Where a heated line of 35 mm diameter leaves the top of an instrument, this small cover closes the slot in the sheet-metal lid and continues the shape of a removable hood in front. Taking the lid's top as z 0, x from the cabinet's left side and y from its face, the slot spans x 54 to 102 and ends at y 74, the line stands at x 78, y 52, and the hood is 15 mm high, spans x 16 to 178 and ends at y 44. The lid has 4.5 mm holes at x 30 and 160, y 64, reached only from below, and a loose collar with a 39 mm spigot and a 48 mm flange will rest on the cover round the line; 300 are made a year.

The visible top should carry no screws, and the lid is open from below before it is fitted, so the fixings go upward. Two 8 mm bosses, 12 mm long, take 3.5 mm tapping screws through the lid.

The cover is a shallow shell in flame-retardant ABS with 3 mm walls, moulded to match the hood. It keeps the hood's width and height and ends at y 80, which overlaps the slot by 6 mm. A 40 mm hole round the line accepts the collar's spigot with 0.5 mm to spare on each side. The hole breaks out at the front edge, where the hood completes it.

That front edge stands 0.2 mm behind the hood at the lid and leans back by 3°. The lean lets the mould halves shut on each other without scraping, and the seam opens upward, so the hood doesn't jam against it.

CAD program (CadQuery, mm):

```python
"""Line cover. Here z counts from the bench, so the lid's top lies at z 465 (HEIGHT); x and y are the cabinet's."""

import math
import cadquery as cq


def polar(centre, radius, angle):
    return centre[0] + radius * math.cos(math.radians(angle)), centre[1] + radius * math.sin(math.radians(angle))


HEIGHT = 465
WALL, DRAFT, LOW_DRAFT, EDGE_R = 3, 1, 0.6, 4
INSIDE_R, ROOT_R = WALL / 2, 0.8  # where walls meet, and at the roots of bosses and low steps
SHUT_OFF = 3
HOOD_X0 = 16
HOOD_X1 = 178
HOOD_TOP = 480
HOOD_BACK = 44
HOOD_END = 80
BOSS_D, BOSS_PILOT = 8, 2.8  # for tapping screws 3.5
PIVOT = (78, -48)
ARM_IN = 60
REACH = 40
SEAL_ANGLE = 90
SEAL = polar(PIVOT, ARM_IN + REACH, SEAL_ANGLE)
LINE_D = 35
HOOD_BOSSES = [(30, 64), (160, 64)]


def window(x0, x1, y0, y1, radius):
    """A rectangle with round corners, in a sketch."""
    return (
        cq.Workplane("XY", origin=((x0 + x1) / 2, (y0 + y1) / 2, HEIGHT))
        .placeSketch(cq.Sketch().rect(x1 - x0, y1 - y0).vertices().fillet(radius))
    )


def lean(length, draft=DRAFT):
    return length * math.tan(math.radians(draft))


def bosses(d, length):
    """A drafted boss, from its end to the wall, with a radius at the root."""
    root = d / 2 + lean(length, LOW_DRAFT)
    flange = root + ROOT_R + 0.1
    return (
        cq.Workplane("XZ")
        .polyline([
            (0, 0),
            (d / 2, 0),
            (root, length),
            (flange, length),
            (flange, length + WALL / 3),
            (0, length + WALL / 3),
        ])
        .close()
        .revolve(360, (0, 0, 0), (0, 1, 0))
        .edges("%CIRCLE")
        .edges(cq.selectors.RadiusNthSelector(1))
        .fillet(ROOT_R)
    )


def line_cover_shape(inset):
    return window(
        HOOD_X0 + inset, HOOD_X1 - inset, 0, HOOD_END - inset, EDGE_R + 1 - inset
    ).extrude(HOOD_TOP - HEIGHT - inset, taper=DRAFT)


# the seam behind the hood opens upward
seam = HOOD_BACK + 0.2
in_front = (
    cq.Workplane("YZ")
    .polyline([
        (-5, HEIGHT - 1),
        (seam - lean(1, SHUT_OFF), HEIGHT - 1),
        (seam + lean(HOOD_TOP + 1 - HEIGHT, SHUT_OFF), HOOD_TOP + 1),
        (-5, HOOD_TOP + 1),
    ])
    .close()
    .extrude(HOOD_X1 + 5)
)
cover = line_cover_shape(0).cut(in_front).faces(">Z").edges("not <Y").fillet(2)

line_hole = (
    cq.Workplane("XY", origin=(SEAL[0], SEAL[1], HOOD_TOP - WALL))
    .circle((LINE_D + 5) / 2)
    .extrude(WALL)
)
room = line_cover_shape(WALL).faces(">Z").edges().fillet(INSIDE_R)
cover = cover.cut(line_hole).cut(room)

depth = HOOD_TOP - HEIGHT - WALL
boss = bosses(BOSS_D, depth)
# Moulded holes, which narrow from their mouths by the least draft.
pilot = cq.Workplane(obj=cq.Solid.makeCone(BOSS_PILOT / 2, BOSS_PILOT / 2 - lean(depth, LOW_DRAFT), depth))
for x, y in HOOD_BOSSES:
    cover = cover.union(boss.translate((x, y, HEIGHT))).cut(pilot.translate((x, y, HEIGHT)))

result = cover
```
